A hollow input shaft drives the strain wave gear that rolls a robot's forearm. A belt turns it at up to 5,000 rpm with 0.33 N m peak, while cables pass through its middle.

Positions along the axis, mm from one datum:

- Pulley, bore 16, from 10 to 16.6, held by one M3 set screw.
- Lip seal for a 17 shaft, from 20 to 23.
- Ball bearings 17 × 26 × 5, from 23.5 to 28.5 and from 54 to 59. They are pressed on from the two ends.
- Wave generator, bore 19.04, from 30.5 to 36.5, bonded on.
- Second lip seal for a 17 shaft, from 60 to 63.
- A fixed cable sleeve, Ø11.6, runs right through and must never touch. At 63 it steps up to Ø14, level with the wall behind the second seal.

The space between the bearings holds gear grease. Yearly need: 400.

Torque hardly matters here: 0.33 N m puts less than 1 MPa of shear into the thinnest round section. Running true at 5,000 rpm and a hard-wearing surface under the seals decide the part. I turn it from 42CrMo4 bar, drill it through, and grind all the seats and seal tracks in one holding so that they share one axis. The bar is only about 30 HRC, though, and the seals rub at 4.4 m/s, which calls for about 55. So the shaft, turned and with its flat milled, is nitrided to 600 HV, 0.3 deep, before it is ground, and grinding then takes no more than 0.05 off the surface.

The bore is 12.5, which leaves 0.45 all round the fixed sleeve. Outside, the diameters step up from both ends, so everything slides on in order. The seats are 16 for the pulley, 17 for the bearings, and 19 for the wave generator. A Ø21 collar from 36.5 to 50 stops the generator. Ø19 shoulders stop both bearings. If the seal tracks were as large as the bearing seats, each bearing would be pressed across a track and could score it. So the tracks, from 16.6 to 23.5 and from 59 to 62.7, are Ø16.95, which a seal for a 17 shaft still takes.

The pulley seat has a flat 7.5 from the axis for the set screw. It carries the torque positively and still leaves a 1.25 wall over the bore. The shaft ends at 62.7, just short of the sleeve's shoulder.

The part in CadQuery (millimetres):

```python
"""J4 shaft."""

import math
import cadquery as cq

LEAD = 0.5  # lead-in chamfer
J4_SEAL = (17, 23, 3)
BULKHEAD_X = 20
J4_SEAT_X = 30
J4_PLATE_X = 7
ROOT_X = 54
DISC_X = 62
DISC_T = 4
FORE_WALL = 5
PULLEY_L = 6.6
PULLEY_Z = 6
PLATE_T = 3


def chamfered(profile):
    """The corners of a profile; a third number chamfers its corner."""
    points = []
    for before, here, after in zip([profile[-1], *profile], profile, [*profile[1:], profile[0]]):
        if len(here) == 2:
            points.append(here)
            continue
        for other in (before, after):
            share = here[2] / math.dist(here[:2], other[:2])
            points.append((here[0] + share * (other[0] - here[0]), here[1] + share * (other[1] - here[1])))
    return points


def half_section(profile):
    """A turned piece's section from its (radius, z) corners."""
    return cq.Workplane("XZ").polyline(chamfered(profile)).close()


J4_BEARING_X = BULKHEAD_X + J4_SEAL[2] + 0.5
FORE_X = DISC_X + DISC_T
SLEEVE_SEAT = (ROOT_X + 9, FORE_X + FORE_WALL)


def flatted(profile, flats):
    """Each flat is (distance from the axis, start, way it runs out). This shaft has one, for the pulley's set screw."""
    shaft = half_section(profile).revolve(360, (0, 0, 0), (0, 1, 0))
    for height, start, way in flats:
        shaft = shaft.cut(cq.Workplane("XY", origin=(height + 1, 0, start)).rect(2, 10).extrude(40 * way))
    return shaft


HOLLOW_BORE = 16
J4_PULLEY_X, J4_WAVE_X, J4_SHAFT_BORE = J4_PLATE_X - PLATE_T + PULLEY_Z, J4_SEAT_X + 0.5, 12.5
J4_TIP, J4_FLATS = SLEEVE_SEAT[0] - 0.3, [(HOLLOW_BORE / 2 - 0.5, J4_PULLEY_X + PULLEY_L - 0.6, -1)]
J4_TRACK_D = J4_SEAL[0] - 0.05  # of the seals' tracks, so that the bearings pass them freely
# Nitrided to 600 HV, 0.3 deep, before the seats and tracks are ground
J4_SHAFT = [(J4_SHAFT_BORE / 2, J4_PULLEY_X, 0.3), (HOLLOW_BORE / 2 - 0.01, J4_PULLEY_X, 0.3), (HOLLOW_BORE / 2 - 0.01, J4_PULLEY_X + PULLEY_L), (J4_TRACK_D / 2, J4_PULLEY_X + PULLEY_L, 0.2),
            (J4_TRACK_D / 2, J4_BEARING_X), (8.5, J4_BEARING_X),
            (8.5, J4_BEARING_X + 5), (9.5, J4_BEARING_X + 5, 0.3), (9.5, J4_WAVE_X + 6), (10.5, J4_WAVE_X + 6), (10.5, ROOT_X - 4), (9.5, ROOT_X - 4), (9.5, ROOT_X), (8.5, ROOT_X),
            (8.5, ROOT_X + 5), (J4_TRACK_D / 2, ROOT_X + 5), (J4_TRACK_D / 2, J4_TIP, LEAD), (J4_SHAFT_BORE / 2, J4_TIP, 0.3)]

result = flatted(J4_SHAFT, J4_FLATS)
```
